An operator's console for a drill floor stands on two vertical legs of hollow section, 50 mm deep and 70 wide with 3 mm walls. Above each leg we need an upright that leans back 18° and carries the control box on its front face. The datum is the kink in that face, where leg and upright meet. The box weighs about 55 kg and has M10 threads in its back, 115 and 555 mm up the slope from the kink. Someone will lean on the top edge, so count on 1 kN there, 675 mm up the slope from the kink, shared by both uprights. Salt air and wash-down. Sixty a year. The box must come off with ordinary tools.

Using the legs' own section, 50 x 70 x 3, lets both tubes meet face to face. Each is cut at 9°, half of the lean, so the cut ends match and the weld runs all round.

Strength is no issue: half of 1 kN at 675 mm is 338 N m, or 31 MPa in the 50 mm depth, and the box adds little. S235 is enough. The tube is sawn, 600 mm up from the kink, which puts its end 45 mm above the upper screw.

The box is screwed on from behind. At 115 and 555 mm the front wall has an 11 mm hole for an M10 screw, and the back wall a 20 mm hole in line with it. Screw head and key pass through the back, and the head bears on the inside of the front wall. Tightening it therefore can't crush the tube, as a screw through both walls would.

Left open, the sawn top and the two 20 mm holes let in salt water, which stands in the leg, closed at its foot, and rusts the 3 mm walls from inside. So a cap of 3 mm plate, 46 x 66 mm, is welded all round on the top; it is 2 mm smaller than the tube on every side, which leaves a ledge for the weld. Each 20 mm hole gets a push-in plastic plug once the box is screwed on. A screwdriver prises the plugs out when the box has to come off.

CAD program (CadQuery, mm):

```python
"""Strut: the upright, along z. z = 0 is at the kink; the front face, which carries the box, is at x = -25."""

from math import radians, tan
import cadquery as cq

SIDES = (-1, 1)  # the two signs that place the box's screws about its middle
CLEAR = {3: 3.4, 5: 5.5, 6: 6.6, 8: 9, 10: 11, 12: 13.5, 16: 17.5, 20: 22, 24: 25}  # ISO 273 clearance holes
CONSOLE_TILT = 18
LEG_X = 203
LEG_W = 70
LEG_D = 50
STRUT_L = 600
STAND_WALL = 3
CAP_LEDGE = 2  # the cap is this much smaller than the tube on every side, for its weld
BOX_MIDDLE = 335  # up the struts
BOX_SCREWS = [(sx * LEG_X, sy * 220) for sx in SIDES for sy in SIDES]


def make_box_tube(w, h, wall, length):
    """A length of rectangular hollow section along z."""
    bore = (
        cq.Workplane("XY")
        .rect(w - 2 * wall, h - 2 * wall)
        .extrude(length)
        .edges("|Z")
        .fillet(0.5 * wall)
    )
    return cq.Workplane("XY").rect(w, h).extrude(length).edges("|Z").fillet(1.5 * wall).cut(bore)


STRUT_START = LEG_D / 2 * tan(radians(CONSOLE_TILT / 2))  # height of the mitre at the tube's middle
STRUT_HOLES = [BOX_MIDDLE + y for x, y in BOX_SCREWS if x > 0]

tube = make_box_tube(LEG_D, LEG_W, STAND_WALL, STRUT_L + STRUT_START).translate((0, 0, -STRUT_START))

# everything below the mitre, which leans across x
mitre = (
    cq.Workplane("XZ")
    .polyline([
        (-LEG_D, -STRUT_START),
        (LEG_D, 3 * STRUT_START),
        (LEG_D, -2 * STRUT_START),
        (-LEG_D, -2 * STRUT_START),
    ])
    .close()
    .extrude(LEG_W, both=True)
)

# cap, welded all round
cap = (
    cq.Workplane("XY", origin=(0, 0, STRUT_L))
    .box(LEG_D - 2 * CAP_LEDGE, LEG_W - 2 * CAP_LEDGE, STAND_WALL, centered=(True, True, False))
)

hole_points = [(0, z) for z in STRUT_HOLES]
screw_holes = cq.Workplane("YZ").pushPoints(hole_points).circle(CLEAR[10] / 2).extrude(-LEG_D)
# for the screw's head and its key; plugged once the box is on
key_holes = cq.Workplane("YZ").pushPoints(hole_points).circle(20 / 2).extrude(LEG_D)

result = tube.cut(mitre).union(cap).cut(screw_holes).cut(key_holes)
```
